The deck of a welding cart is a 3 mm steel plate that carries a power source and a water cooler. It needs support from below between its ends.

Requirements:
- Span the 600 mm between the inner faces of two steel side rails, which are 60 mm high.
- With the rails' underside as datum, the deck's underside is at 42 mm. Nothing may hang below the datum.
- The deck is 705 mm long. Two of these parts stand under it, centred 235 and 525 mm from its front edge.
- Either one must bear 3,000 N at mid-span.
- Everything is welded together and then coated.
- Quantity: 400 a year.

There are 42 mm under the deck, so a 40 mm square tube fits and stays 2 mm above the rails' underside. Between its rounded corners, its flat top gives the thin deck a 32 mm wide seat.

With a 2 mm wall the section modulus is about 3,470 mm³. The full 3,000 N at mid-span gives 3,000 × 600 / 4 = 450,000 N mm, or 130 MPa. S235 yields at 235 MPa, so a single bearer survives the whole load.

The ends are sawn square at 600 mm and butt against the rails, where the welds close them. Stock tube needs only two cuts, with no drilling or bending.

CAD program (FreeCAD, mm):

```python
"""Deck bearer, drawn on end: z runs along the tube from one rail to the other. Its axis lies 22 mm above the rails' underside."""

import FreeCAD as App
import Part
from FreeCAD import Vector

CART_W = 700
TUBE = 50
TUBE_R = 4
BEARER = 40
BEARER_WALL = 2


def rounded(size, radius, length):
    bar = Part.makeBox(size, size, length, Vector(-size / 2, -size / 2, 0))
    corners = [e for e in bar.Edges if e.BoundBox.ZLength > length / 2]
    return bar.makeFillet(radius, corners)


def square_tube(size, wall, radius, length):
    outer = rounded(size, radius, length)
    inner = rounded(size - 2 * wall, radius - wall, length)
    return outer.cut(inner)


bearer = square_tube(BEARER, BEARER_WALL, TUBE_R, CART_W - 2 * TUBE)

result = bearer
Part.show(result)
```
